- Carries a robot hand's thumb and swings it through 90° to face the fingers.
- Datum: swivel axis z; origin at the middle of the swivel motor; x along the thumb.
- Swivel motor: 10 mm thick (z ±5), 12 wide, with a round end of radius 6 on the axis; its body runs off toward −x. The hub is 10.6 long and drives through a knurled 4 × 18 pin. Torque: 0.4 N m at peak.
- The motor's fixed holder reaches up to z 8.5 and begins 9 mm from the axis.
- Thumb: its foot, 18 wide, sits on a plane at z 15.5 from x −28 to 19. Two M2.5 screws at x −23, y ±5 hold it and must stand refitting.
- Made for left and right hands alike; 100 a year.

The carrier is a fork astride the motor with a flat seat on one side, printed in PA12 because fork, bridge and seat then come as one light piece.

Its slot is 11 mm wide for the 10.6 mm hub. The fork is closed at x 7.5, which is 1.5 mm beyond the motor's round end and its half width, so the bridge clears the motor through the whole 90°. The fork's own end has a radius of 7.4 mm and passes the holder with 1.6 mm.

The seat starts at z 9, half a millimetre above the holder, and is 6.5 mm thick. That brings its face to 15.5 and leaves depth for two 4 mm threaded inserts; screws cut straight into nylon would wear when the thumb is refitted. The seat runs from x −28 to 14, under nearly all of the thumb's foot. The pin's hole is 0.02 mm tight. Printing alone can't give that: it holds a hole only to some 0.2 mm, and in a loose one the knurled pin would slip under the motor's torque. So the hole must be printed at 3.6 mm and reamed to 3.98 mm through both sides of the fork.

CAD program (build123d, mm):

```python
"""Thumb carrier."""

import math
from functools import cache
from build123d import *

PRESS = 0.02
FINGER_HALF = 9
FINGER_SCREWS = [(-51, -5), (-51, 5)]
KNUCKLE_PIN = 4
THUMB_Z = 43
SWIVEL_Z = 15
SWIVEL_S = 24
THUMB_S = 48.5
ADD = Mode.ADD
CUT = Mode.SUBTRACT


def both(v):
    return -v, v


def outline(corners):
    """A closed wire through corners (u, v), (u, v, radius) or (u, v, -chamfer)."""
    points, ends = [Vector(c[0], c[1]) for c in corners], []
    for k, (c, p) in enumerate(zip(corners, points)):
        a, b = (points[k - 1] - p).normalized(), (points[(k + 1) % len(points)] - p).normalized()
        r, half = c[2] if len(c) > 2 else 0, math.radians(a.get_angle(b)) / 2
        back = r / math.tan(half) if r > 0 else -r
        ends.append((p + a * back, p + (a + b).normalized() * (r / math.sin(half) - r) if r > 0 else None, p + b * back))
    edges = []
    for (start, middle, end), following in zip(ends, ends[1:] + ends[:1]):
        if middle is not None:
            edges.append(Edge.make_three_point_arc(start, middle, end))
        elif (end - start).length > 1e-6:
            edges.append(Edge.make_line(start, end))
        if (following[0] - end).length > 1e-6:
            edges.append(Edge.make_line(end, following[0]))
    return Wire(edges)


def pad(corners, a, b, plane=Plane.XY, mode=ADD):
    """Feature: an outline extruded from a to b."""
    with BuildSketch(plane.offset(a)) as sketch:
        add(Face(outline(corners)))
    extrude(sketch.sketch, b - a, dir=plane.z_dir, mode=mode)


def block(xs, ys, zs, mode=ADD, r=0):
    """Feature: a block, its upright edges rounded."""
    pad([(xs[0], ys[0], r), (xs[1], ys[0], r), (xs[1], ys[1], r), (xs[0], ys[1], r)], *zs, mode=mode)


def boss(d, a, b, at=((0, 0),), plane=Plane.XY, mode=ADD):
    """Feature: round bosses from a to b."""
    with BuildSketch(plane.offset(a)) as sketch:
        with Locations(*at):
            Circle(d / 2)
    extrude(sketch.sketch, b - a, dir=plane.z_dir, mode=mode)


def holes(d, a, b, at=((0, 0),), plane=Plane.XY):
    boss(d, a, b, at, plane, CUT)


@cache
def make_thumb_carrier():
    """About the swivel: x along the thumb, z forward."""
    face, tail = THUMB_S - SWIVEL_S - FINGER_HALF, THUMB_Z - SWIVEL_Z
    with BuildPart() as carrier:
        pad([(-7.4, -7.4, 7.4 - 1e-9), (14, -7.4, 2), (14, 7.4, 2), (-7.4, 7.4, 7.4 - 1e-9)], -9, 9)
        block((tail - 56, 14), both(9), (9, face), r=3)
        block((-9, 7.5), both(9), both(5.5), CUT)
        holes(KNUCKLE_PIN - PRESS, -9, face)
        holes(3.5, 9, face, [(tail + x, z) for x, z in FINGER_SCREWS])
    return carrier.part


result = make_thumb_carrier()
```
